This panel carries and connects the circuit of an operator's console, and 500 are needed a year. With x and y in mm from its lower left corner, snap-in posts with 3.9 mm necks, made to grip a 1.6 mm panel, hold it at (7, 6), (382, 6), (382, 222), (105, 222), (65, 114) and (311, 114); M3 screws pass at (47, 164.2), (47, 179.2) and (213.4, 212.1), and a gusset fills the space left of x = 55 above y = 205. Parts are soldered on a 1.27 mm grid, with round chip legs of 0.5 mm, square pins of 0.64 mm, round leads of 0.8 mm, flat power leads of 0.8 x 0.55 mm, single and twin wires of 0.71 mm each and one 0.75 mm² earth wire, in air of up to 40 °C.

The posts' grip sets the thickness at 1.6 mm. FR4 takes the soldering heat and carries copper on both sides, so the panel is drilled, plated, etched and routed.

The outer posts set the outline. With 7 mm beyond them at the sides and 6 mm at top and bottom it becomes 389 x 228 mm, which leaves at least 4 mm of material outside each 4 mm hole. A full rectangle would run into the gusset, so I cut 72 x 30 mm from the upper left corner. That clears the gusset by 17 mm sideways and 7 mm below. The corners get the router's 0.6 mm radius.

Each hole follows its lead. Chip legs get 0.8 mm. A 0.64 mm square pin measures 0.91 mm across its corners and gets 1.0 mm, as do the round leads and the single wires. The power leads measure 0.97 mm across and get 1.1 mm. Twin wires, 1.42 mm side by side, get 1.7 mm, the earth wire 1.4 mm and the M3 screws 3.4 mm.

The model, in CadQuery:

```python
"""Board. The holes of the machine-inserted parts are left out here; the drilling program adds them."""

import cadquery as cq

GRID = 1.27
BOARD_L, BOARD_H, BOARD_T = 389, 228, 1.6
NOTCH_L, NOTCH_H = 72, 30
OUTLINE = [(0, 0), (BOARD_L, 0), (BOARD_L, BOARD_H), (NOTCH_L, BOARD_H), (NOTCH_L, BOARD_H - NOTCH_H), (0, BOARD_H - NOTCH_H)]
CORNER_R = 0.6  # the router's corners
CHIP_DRILL = 0.8
PIN_DRILL = 1.0
POWER_DRILL = 1.1
EARTH_DRILL = 1.4
PAIR_DRILL = 1.7
M3_CLEAR = 3.4
POST_IN_X, POST_IN_Y, POST_HOLE = 7, 6, 4
POSTS = [(POST_IN_X, POST_IN_Y), (BOARD_L - POST_IN_X, POST_IN_Y), (BOARD_L - POST_IN_X, BOARD_H - POST_IN_Y),
         (105, BOARD_H - POST_IN_Y), (65, BOARD_H / 2), (311, BOARD_H / 2)]
CPU, CRTC, USART = (136, 63), (39, 21), (266, 4)
FONT_ROM, WORK_RAM, PROGRAM_ROM, SPARE_ROM = (7, 102), (7, 44), (7, 29), (7, 14)
VIDEO_PAL, MEMORY_PAL, PORT_PAL = (84, 71), (162, 93), (162, 82)
SOCKETS_40, SOCKETS_28 = [CPU, CRTC], [USART, WORK_RAM, FONT_ROM, PROGRAM_ROM, SPARE_ROM]
PALS = [VIDEO_PAL, MEMORY_PAL, PORT_PAL]
RIBBONS, SUPPLY_HEADER, FAN_HEADER = [(123, 7), (175, 7)], (69, 156), (38, 152)
RIBBON_PINS = [(16 - 2 * i, y) for i in range(17) for y in (1, -1)]
SUPPLY_PINS = [(2 * i - 4, y) for i in range(5) for y in (-1, 1)]
FAN_PINS = [(-2, 0), (0, 0), (2, 0)]
INPUT_CAP, INPUT_SIZE = (59, 148), (7.5, 21, 14)
OUTPUT_CAP, OUTPUT_SIZE = (155, 148), (16, 25, 3)
MODULE_CAP, MODULE_SIZE = (193, 165), (7, 18, 11)
BIAS_CAP, BIAS_SIZE = (232, 166), (4.5, 13, 10)
DROPPER, DROPPER_SIZE = (84, 158), (6, 14, 8)
TRANSFORMER, CHOKE = (112, 162), (136, 153)
FORMER_PINS = [(-6, -8), (-8, -6), (-4, -6), (6, 8), (8, 6)]  # at 2.54; the sixth pin and its hole are left out as a key
PRIMARY_PADS, SECONDARY_PADS = [(97, 150), (102, 150)], [(124, 168), (127, 173)]  # for each winding's start and finish
SWITCH, SWITCH_REACH = (168, 167), 14  # the screw, and from it to the leads' holes, on the grid
SWITCH_PINS = [(x, -SWITCH_REACH) for x in (-2, 0, 2)]
RECTIFIERS = (135, 171)
RECTIFIER_PINS = [[(3 * s, -2 * s), (3 * s, 2 * s)] for s in (-1, 1)]
FAN_X = 38.2
FAN_Y = 171.7
FOOT_X = 8.8
FOOT_PITCH = 15
FOOT_SCREWS = [(FAN_X + FOOT_X, FAN_Y + s * FOOT_PITCH / 2) for s in (-1, 1)]
EARTH_PAD = (175, 153)


def mm(places, origin=(0, 0)):
    return [((origin[0] + x) * GRID, (origin[1] + y) * GRID) for x, y in places]


def dip_pins(count):
    row = [2 * k for k in range(count // 2)]
    return [(x, 0) for x in row] + [(x, 12 if count > 20 else 6) for x in reversed(row)]


def lead_pair(size, upright=False):
    return [(0, s * size[2]) if upright else (s * size[2], 0) for s in (1, -1)]


SCREW_HOLES = FOOT_SCREWS + mm([SWITCH])

chips = [p for count, places in ((40, SOCKETS_40), (28, SOCKETS_28), (20, PALS)) for c in places for p in mm(dip_pins(count), c)]
parts = [*[(RIBBON_PINS, c) for c in RIBBONS], (SUPPLY_PINS, SUPPLY_HEADER), (FAN_PINS, FAN_HEADER),
         (FORMER_PINS, TRANSFORMER), (FORMER_PINS, CHOKE), (lead_pair(INPUT_SIZE), INPUT_CAP), (lead_pair(OUTPUT_SIZE), OUTPUT_CAP),
         (lead_pair(MODULE_SIZE, True), MODULE_CAP), (lead_pair(BIAS_SIZE, True), BIAS_CAP), (lead_pair(DROPPER_SIZE, True), DROPPER)]
power = mm(SWITCH_PINS, SWITCH) + mm(sum(RECTIFIER_PINS, []), RECTIFIERS)

board = cq.Workplane("XY").polyline(OUTLINE).close().extrude(BOARD_T).edges("|Z").fillet(CORNER_R)
for d, places in ((POST_HOLE, POSTS), (M3_CLEAR, SCREW_HOLES), (CHIP_DRILL, chips), (PIN_DRILL, [p for part in parts for p in mm(*part)]),
                  (POWER_DRILL, power), (PIN_DRILL, mm(PRIMARY_PADS)), (PAIR_DRILL, mm(SECONDARY_PADS)), (EARTH_DRILL, mm([EARTH_PAD]))):
    board = board.faces(">Z").workplane(origin=(0, 0, 0)).pushPoints(places).hole(d)

result = board
```
